- Fastens one end of a wind rotor to its shaft.
- Datum: the inner face of the rotor's end plate, z pointing out of the rotor, on the axis.
- End plate: 1 mm thick, 16 hole, three 3.4 holes at radius 11, at 60, 180 and 300 degrees. M3 button heads, 1.65 high, sit on its outer face.
- Shaft: 7.98 across, with a flat at 0 degrees, 3.5 from the axis, 6 long, centred at z = 3.8.
- Room: scoop sheets pass 19.5 from the axis inside the rotor. Outside, a spacer 10.4 across, which turns with the shaft, ends at z = 6.5, and a disc turns above z = 7.
- It must come off with a hex key from outside the rotor.
- Loads: 22 N sideways, 0.6 N m, up to 1,050 rpm.
- 3,000 a year, outdoors.

The key has to reach the fastening from outside, so a boss passes through the end plate and carries an M3 set screw at z = 3.8, over the shaft's flat. The screw points midway between two button heads, and the key passes above them. The boss is 15.8 across, which centres the plate and leaves a wall of 3.9, room for a 4 mm set screw without a proud end. It stops at 6.5, where the spacer ends, 0.5 short of the disc.

Inside the rotor a flange 29 across and 5 thick backs the thin plate and holds three M3 threads. It stays 5 from the scoops.

It is turned from 6061 bar and left bare. The bore is reamed to 8.03, so it slides on the shaft with little wobble, and has a 0.5 lead-in at the flange end.

The model, in CadQuery:

```python
"""Hub. The flange lies inside the rotor, below z = 0; the boss passes through the end plate."""

import cadquery as cq

M3 = 3
EDGE, LEAD_IN = 0.3, 0.5  # chamfers on turned pieces, and where the shaft goes in
BORE = 8
HUB_BOSS_D = 15.8
HUB_BOSS_H = 6.5
HUB_SCREW_R = 11
HUB_D, HUB_T, HUB_SET_Z = 29, 5, 3.8
HUB_BORE = BORE + 0.03  # reamed, in the disc spacer too

hub = (
    cq.Workplane("XY")
    .circle(HUB_D / 2)
    .extrude(-HUB_T)
    .faces(">Z")
    .workplane()
    .circle(HUB_BOSS_D / 2)
    .extrude(HUB_BOSS_H)
    .faces(">Z")
    .workplane()
    .hole(HUB_BORE)
)
hub = hub.faces(">Z").edges().chamfer(EDGE)
hub = hub.faces("<Z").edges(cq.selectors.RadiusNthSelector(0)).chamfer(LEAD_IN)
hub = hub.faces("<Z").workplane().polarArray(HUB_SCREW_R, 60, 360, 3).hole(M3, HUB_T)

set_screw = cq.Workplane("YZ", origin=(0, 0, HUB_SET_Z)).circle(M3 / 2).extrude(HUB_D / 2)

result = hub.cut(set_screw)
```
